A long lift cylinder would buckle if the top of its barrel could move sideways. We need a part that holds the barrel there and still lets it slide lengthwise by small amounts as the mast bends. Two per truck, 80 a year.

Zero is the barrel's axis; x points to the truck's body, y outward from the centreline.

The barrel is 68 across and its rod 50. The cylinder is already standing when the part is fitted. The part may come over the rod above the barrel, from outside, and then be lowered 140 mm. It rests on a level steel tie with M12 threads at x = 56, y = ±15. The screws have washers 24 across. The barrel's exact place varies by about a millimetre.

Side force: 0.86 kN, any direction.

Room: a rail at x = −45, a moving tie at y = −37, an upright plate at x = 80. Outward it is free to y = 55. The left and right places are mirror images.

A closed ring would have to go over the rod's end. A ring with a mouth can come in from the side: 52 mm passes the 50 rod, but not the 68 barrel. Once lowered, the collar wraps 261° of the barrel and holds it in every direction.

It is flat S355 plate, 12.7 thick, laser-cut, tumbled to take off the edges, and powder coated, with the bore and both faces of the screw end masked. A coat of 0.08 would take 0.16 of the play in the bore, and under the screws it would creep and let them slacken. Being flat, it serves the other side turned over.

The bore is 68.5, so the greased barrel slides with 0.5 of play. The screw holes are 14.5 for M12. The fitter lets the collar settle on the barrel and then tightens it.

The side force acts 56 mm from the screws. Together with its direct share it loads each with about 1.7 kN, and friction holds 4.8 (40 kN × 0.12).

The wall is about 12 outside the barrel and 9 beside the rail, where room is short. It thins to 6 at the mouth's lip on the rail's side. The mouth's side stays 4 mm clear of the moving tie.

The part in OpenSCAD (millimetres):

```openscad
/* Barrel collar. Holds a main barrel's head sideways against buckling, and lets it slide lengthwise, greased, as the mast bends. Its mouth passes the rod but not the barrel.
Its holes are wide (ISO 273 coarse), so that it is screwed down where the barrel stands.
Drawn for the left side in the truck's own measures: the barrel's axis is at x = 30, y = 264, and z = 0 is the face that rests on the tie. */

$fn = 192;
eps = 0.01;

T13 = 12.7;
T16 = 15.88;
SIDES = [-1, 1];  // right, left
rail_x = -85;
rail_depth = 140;
rail_back = rail_x + rail_depth / 2;
main_cylinder = [30, 264];
main_barrel_d = 68;
main_rod_d = 50;
collar_play = 0.5;
collar_mouth = main_rod_d + 2;
collar_hole = 14.5;
collar_wall = 12;
collar_screws = [for (s = SIDES) main_cylinder + [56, s * 15]];
second_y = 211;
lane_y = second_y + T16 + 4;

function unit(v) = v / norm(v);

// The arc of radius r that rounds corner p between its neighbours a and b.
function arc(a, p, b, r) =
    let (
        u = unit(a - p),
        v = unit(b - p),
        h = acos(u * v) / 2,
        centre = p + unit(u + v) * r / sin(h),
        start = p + u * r / tan(h) - centre,
        from = atan2(start[1], start[0]),
        turn = sign(cross(v, u)) * (180 - 2 * h),
        n = ceil($fn * abs(turn) / 360)
    )
    [for (i = [0 : n]) centre + r * [cos(from + turn * i / n), sin(from + turn * i / n)]];

function xy(c) = [c[0], c[1]];

// A profile through corners [x, y], or [x, y, radius] where they are round.
module outline(corners) {
    n = len(corners);
    polygon([
        for (i = [0 : n - 1])
            let (c = corners[i])
            each len(c) > 2
                ? arc(xy(corners[(i + n - 1) % n]), xy(c), xy(corners[(i + 1) % n]), c[2])
                : [c]
    ]);
}

module holes(d, at) {
    for (p = at)
        translate([p[0], p[1], -eps])
            cylinder(d = d, h = T13 + 2 * eps);
}

x = main_cylinder[0];
y = main_cylinder[1];
half = collar_mouth / 2;
x0 = rail_back + 2;
x1 = collar_screws[0][0] + 20;
outer = y + main_barrel_d / 2 + collar_wall;

difference() {
    linear_extrude(height = T13)
        outline([
            [x + half, y],
            [x + half, lane_y, 2],
            [x1, lane_y, 8],
            [x1, outer, 20],
            [x0, outer, 20],
            [x0, y - 10, 10],
            [x - half, lane_y + 1, 1],
            [x - half, y]
        ]);
    holes(main_barrel_d + collar_play, [main_cylinder]);
    holes(collar_hole, collar_screws);
}
```
